- Holds a small servo off the plate it is mounted on, with its output facing the plate. Two support each servo.
- Servo: lugs 2 mm thick, with 2.3 mm holes for M2 screws 27.6 mm apart. The middle of its arm lies 10 mm from the far face of the lugs, toward the plate.
- The arm drives a parallel lever, whose middle plane is 4 mm above the plate. The two must be in line.
- Load: up to 30 N sideways on each support when the servo stalls, with constant vibration.
- The lug leaves little room round its hole: the lug is 12 mm wide, and the servo's body begins 2.3 mm from the hole's centre.
- 24 a year.

The height follows from the linkage. The arm lies 10 mm from the far face of a 2 mm lug, so 8 mm below the near face. Add the lever's 4 mm, and the support must be 12 mm long. Then the pushrod runs parallel to the plate.

A plain sleeve round the M2 screw is enough. I turn it from 6061, which won't creep under the screw's clamping as plastic would. The servo's own lug is ABS and still creeps a little, so the sleeve alone doesn't keep the joint tight in vibration: the screw also needs thread locker where it enters the plate's thread. Keep it off the ABS, which it can crack.

The outside is 4.5 mm. That clears the servo's body by 0.05 mm and leaves a 1.15 mm wall round the 2.2 mm bore. Even if the sleeve had to act alone as a cantilever, 30 N x 12 mm on its 8.4 mm³ of section modulus is 43 MPa, which the alloy carries easily. The outer edges are broken so that they don't cut into the lug.

The model, in build123d:

```python
"""Servo spacer."""

from functools import cache
from build123d import *

CLEAR = {2: 2.2, 2.5: 2.7, 3: 3.2, 4: 4.3, 6: 6.4}
SPACER_D, SPACER_L = 4.5, 12


def outline(corners, radius=0, plane=Plane.XY):
    """A polygon as a sketch, with its corners rounded."""
    turn = sum(a[0] * b[1] - a[1] * b[0] for a, b in zip(corners, [*corners[1:], corners[0]]))
    with BuildSketch(plane) as shape:
        Polygon(*(corners if turn > 0 else corners[::-1]), align=None)
        if radius:
            fillet(shape.vertices(), radius)
    return shape.sketch


def turned(corners, mode=Mode.ADD):
    """Revolves (radius, z) corners about z."""
    revolve(outline(corners, plane=Plane.XZ), Axis.Z, mode=mode)


def sleeve(outside, inside, z0, z1, edge=0.3):
    """The section of a ring with broken outer edges."""
    return [(inside / 2, z0), (outside / 2 - edge, z0), (outside / 2, z0 + edge), (outside / 2, z1 - edge), (outside / 2 - edge, z1), (inside / 2, z1)]


@cache
def ring(outside, inside, z0, z1, edge=0.2):
    """The sleeve as a solid, from z0 to z1."""
    with BuildPart() as part:
        turned(sleeve(outside, inside, z0, z1, edge))
    return part.part


result = ring(SPACER_D, CLEAR[2], 0, SPACER_L)
```
